The front of a lifter's drive enclosure is open below its removable cover. A fixed panel should close it.

1. It stands between two upright steel walls, 4 mm thick, whose facing sides are 477 mm apart. It is fixed to both.
2. Its front must be flush with the walls' front edges, as the cover's inside lies against them.
3. Heights count from the lower edge of the neighbouring covers, with which the panel must be level. The removable cover ends at 230 mm. Its lowest screws are at 259 mm, in lugs inside the walls that reach down to 244 mm.
4. Dust and scale must not fall straight in at the seam.
5. The cover must come off without disturbing the panel.
6. It carries no load but knocks. One per lifter, 12 a year.

A plain rectangle is enough, laser cut from 3 mm S235 and left flat. It stands between the walls and is welded at both ends, which also ties their front edges together. It is 475 mm long, which leaves 1 mm at each end; the welds close these gaps. At 477 mm, the whole distance between the walls, it would have no play and would jam if a wall stands slightly inward.

The height is 240 mm. That takes its upper edge 10 mm behind the cover, so the seam is lapped and the cover still lifts away freely. A panel that stopped at the cover's edge would leave an open slit.

At 3 mm it can be welded to the 4 mm walls without much distortion, and it stands a knock over this short span without a folded rim. It has no holes, because the cover's screws are placed above it.

CAD program (CadQuery, mm):

```python
"""Drive skirt.

x runs from wall to wall and y upward. The neighbouring covers' lower edge, from which heights count, lies at y = 1313.
The back is at z = 0 and the front at z = 3.
"""

import cadquery as cq

CENTRE_IN, CENTRE_T = 205, 25
CENTRE_OUT = CENTRE_IN + CENTRE_T
COVER_Z = 1313
HOUSE_END = 715
HOUSE_SEAM = 1543
HOUSE_T = 4
BOX_T = 3
WELD_GAP = 1  # at each end, so that the panel goes in between the walls; the weld closes it

x0, x1 = CENTRE_OUT + HOUSE_T + WELD_GAP, HOUSE_END - HOUSE_T - WELD_GAP
y0, y1 = COVER_Z, HOUSE_SEAM + 10

result = cq.Workplane("XY", origin=(x0, y0, 0)).box(x1 - x0, y1 - y0, BOX_T, centered=False)
```
